- Purpose: fill a fore corner of a drone's frame between its two plates, under a raised rotor arm, and pass the arm's load down.
- Datum: centre of the bolt pattern, x outward along the arm.
- Plates: inner faces 40 mm apart; their corner ends at x = +48 and is 54 mm wide.
- Six M5 screws run through plates and block at x = -36, 0 and +36, y = ±18. Two 6 mm dowels stand at x = -18, y = ±18.
- Sealing walls are bonded to upright flanks at y = ±24.
- Two 9 mm leads and a 4 mm one come level from the bay, from -x, and rise through the upper plate. They bend no tighter than 28 mm.
- Load: 446 N of lift at x = +667.
- 120 a year. The sealing walls meet the flanks at about x = -5: inward of them the bay is closed and dry, outward the block stands in the weather.

The lift tries to tip the stack about the block's inner end. I end the block at x = -44, so the moment is 446 x 0.711 = 317 N m and the outermost screws take about 1.5 kN each. The block itself is only squeezed, so 6061 is strong enough.

It is 92 x 48 x 40 mm, flush with the plates' corner outside. The leads need a way in from the bay and out at the top, so I mill a 24 mm wide slot through the full height, open at the inner end and closed at x = +28. That length lets them turn up on their 28 mm radius. It leaves a 12 mm wall on each side, with the screws in the middle of it and 3.25 mm of metal beside each 5.5 mm hole.

The solid outer end joins the two walls. The dowel holes go right through, so that dowels pressed in from both faces locate both plates from the same bores. Everything is upright, so it is milled from the two flat faces. Its outer half stands in the weather, so it is then anodised black.

The model, in CadQuery:

```python
"""Corner block. x runs outward along the arm, but the centre of the bolt pattern, the brief's datum, is at x = -62 here; z = 0 is the lower plate's inner face."""

import cadquery as cq

CLEAR = {3: 3.4, 4: 4.5, 5: 5.5, 6: 6.6, 8: 9}  # clearance holes, ISO 273
BLOCK_H = 40
ROOT_L = 106
ROOT_HALF = 24
BOLT_ROWS, BOLT_Y = (-98, -62, -26), 18
ROOT_BOLTS = [(x, y) for x in BOLT_ROWS for y in (-BOLT_Y, BOLT_Y)]
DOWEL_D = 6
ROOT_DOWELS = [(-80, -BOLT_Y), (-80, BOLT_Y)]
WAY_TO = -34
WAY_W = 24
WAY_R = 7
RISER_L = 92


def cable_way(start, height):
    return (
        cq.Workplane("XY")
        .moveTo((start + WAY_TO) / 2, 0)
        .rect(WAY_TO - start, WAY_W)
        .extrude(height)
        .edges("|Z")
        .fillet(WAY_R)
    )


result = (
    cq.Workplane("XY")
    .moveTo(RISER_L / 2 - ROOT_L, 0)
    .rect(RISER_L, 2 * ROOT_HALF)
    .extrude(BLOCK_H)
    .cut(cable_way(-ROOT_L - WAY_W, BLOCK_H))
    .pushPoints(ROOT_BOLTS)
    .circle(CLEAR[5] / 2)
    .cutBlind(BLOCK_H)
    .pushPoints(ROOT_DOWELS)
    .circle(DOWEL_D / 2)
    .cutBlind(BLOCK_H)
)
```
